- Joins a robot's neck to its nodding head, on the servo's side. A second piece with the far bearing lies on top of it at the neck.
- Datum: top face of the neck tube, on its axis; x left, y back, z up (mm).
- Neck tube: 30 mm outside, 16 mm bore for cables, four M3 threads on a 23 circle at 45 degrees.
- Nod axis: along x at z 35.
- Servo: mounting face at x 27, body toward the middle, M3 threads at y ±9, z 52 and 66. Its 20 mm horn passes outward to the head, whose bracket starts at x 33.
- Stops: two 8 mm bars on the head, 30 before and behind the axis and 25 above it, must be stopped just past 15 degrees of nod.
- A cover below hangs from two small screws at (0, ±26). It is clear to 33.5 from the neck's axis at z 0 and wider above.
- Load: servo stall, 2.9 N m. 300 a year.

The servo needs an upright face and the neck a level one, so this is an angle, bent once from 3 mm aluminium 5052. The 3 mm upright fills x 27 to 30 and leaves 3 mm to the head's bracket.

The upright is 36 mm wide because its edges are also the stops. A bar that starts 30 mm from the axis meets an edge 18 mm from it after 16 degrees of nod, one degree past the range. At stall that is about 90 N, which pushes along the sheet, where it is stiff. The upright ends at z 77, above the point of contact.

A 21 mm hole passes the horn.

The foot has the 16 mm cable hole and the four M3 holes of the neck. A rounded cross piece, 66 mm long, reaches out to the cover's two screws and stays inside the cover. Screw holes are drilled in a jig, and the part is tumbled to take off sharp edges near the cables.

The model, in build123d:

```python
"""Left yoke half. The left half carries the servo and the neck cover; the right one lies on its foot, and carries the bearing."""

import math
from build123d import *

SIDES = (1, -1)  # the robot's left and right
CLEAR = {3: 3.4, 4: 4.5, 5: 5.5, 8: 9, 10: 11}  # clearance holes
TIE_W = 3.6
FRAME_TOP = 1188
BEARING_688 = (8, 10.6, 16, 5)
PRESS = 0.01
HOUSING_FLANGE = 5
NECK_FACE = FRAME_TOP + HOUSING_FLANGE
SLEEVE_D = 30
SLEEVE_BORE = 16
SLEEVE_TOP = 72
SLEEVE_CIRCLE = 23
YOKE_Z, YOKE_T, YOKE_HALF, YOKE_W, YOKE_TOP, COVER_SCREWS = NECK_FACE + SLEEVE_TOP, 3, 30, 36, 1342, [(0, -26), (0, 26)]
TILT_Z = 1300
HORN_D = 20
YOKE_TIE_Z = 1333
SERVO_HOLES = [(y, z) for y in (-9, 9) for z in (17, 31)]


def circle_of(diameter, angles=(45, 135, 225, 315)):
    return [(diameter / 2 * math.cos(math.radians(a)), diameter / 2 * math.sin(math.radians(a))) for a in angles]


def shifted(points, x=0, y=0):
    return [(a + x, b + y) for a, b in points]


def folded(plane, line, t, start, end):
    """Sheet of thickness t, bent to an inner radius of t (1.5 t from 5 mm), along a middle line drawn in plane."""
    inner = t if t < 5 else 1.5 * t
    points, flanks, radii = [Vector(p) for p in line], ([], []), {}
    ways = [(b - a).normalized() for a, b in zip(points, points[1:])]
    for k, point in enumerate(points):
        near = ways[max(k - 1, 0):k + 1]
        left = sum((Vector(-way.Y, way.X) for way in near), Vector()) * (t / 2 / (1 + near[0].dot(near[1]) if len(near) == 2 else 1))
        for flank, hand in zip(flanks, (1, -1)):
            flank.append(point + left * hand)
            if len(near) == 2:
                radii[tuple(flank[-1])] = inner if near[0].cross(near[1]).Z * hand > 0 else inner + t
    with BuildPart() as part:
        with BuildSketch(plane.offset(start)) as section:
            outline = flanks[1] + flanks[0][::-1]
            Polygon(*outline, align=None)
            for corner, radius in radii.items():
                fillet(section.vertices().sort_by_distance(corner)[0], radius)
        extrude(amount=end - start, dir=plane.z_dir)
    return part.part


def holes(d, points):
    """Round holes in the sketch that is being drawn."""
    with Locations(*points):
        Circle(d / 2, mode=Mode.SUBTRACT)


def pierce(d, points, plane=Plane.XY, depth=None):
    """Holes in the piece that is being built: right through, or to that depth on each side of plane."""
    with Locations(plane), Locations(*points):
        Hole(d / 2, depth)


def tie_slots(d):
    """A sketch of the two slots for a cable tie round a bundle of that diameter, which runs along y."""
    with BuildSketch(mode=Mode.PRIVATE) as slots:
        with Locations(*[(way * (d / 2 + 1.5), 0) for way in SIDES]):
            RectangleRounded(3, TIE_W + 2.4, 0.8)
    return slots.sketch


side = 1

t, x, axis, foot = YOKE_T, side * (YOKE_HALF - YOKE_T / 2), TILT_Z - YOKE_Z, YOKE_T * (0.5 if side > 0 else 1.5)
upright = Plane.YZ.offset(side * YOKE_HALF)
with BuildPart() as part:
    add(folded(Plane.XZ, [(-side * SLEEVE_D / 2, foot), (x, foot), (x, YOKE_TOP - YOKE_Z)], t, -YOKE_W / 2, YOKE_W / 2))
    if side > 0:
        with BuildSketch():
            SlotOverall(2 * COVER_SCREWS[1][1] + 14, SLEEVE_D, rotation=90)
            holes(CLEAR[3], COVER_SCREWS)
        extrude(amount=t)
        pierce(HORN_D + 1, [(0, axis)], upright, t)
        pierce(CLEAR[3], shifted(SERVO_HOLES, y=axis), upright, t)
    else:
        pierce(BEARING_688[2] - PRESS, [(0, axis)], upright, t)
        with BuildSketch(upright):
            with Locations((0, YOKE_TIE_Z - YOKE_Z)):
                add(tie_slots(6))
        extrude(amount=t, mode=Mode.SUBTRACT)
    pierce(SLEEVE_BORE, [(0, 0)])
    pierce(CLEAR[3], circle_of(SLEEVE_CIRCLE))

result = part.part
```
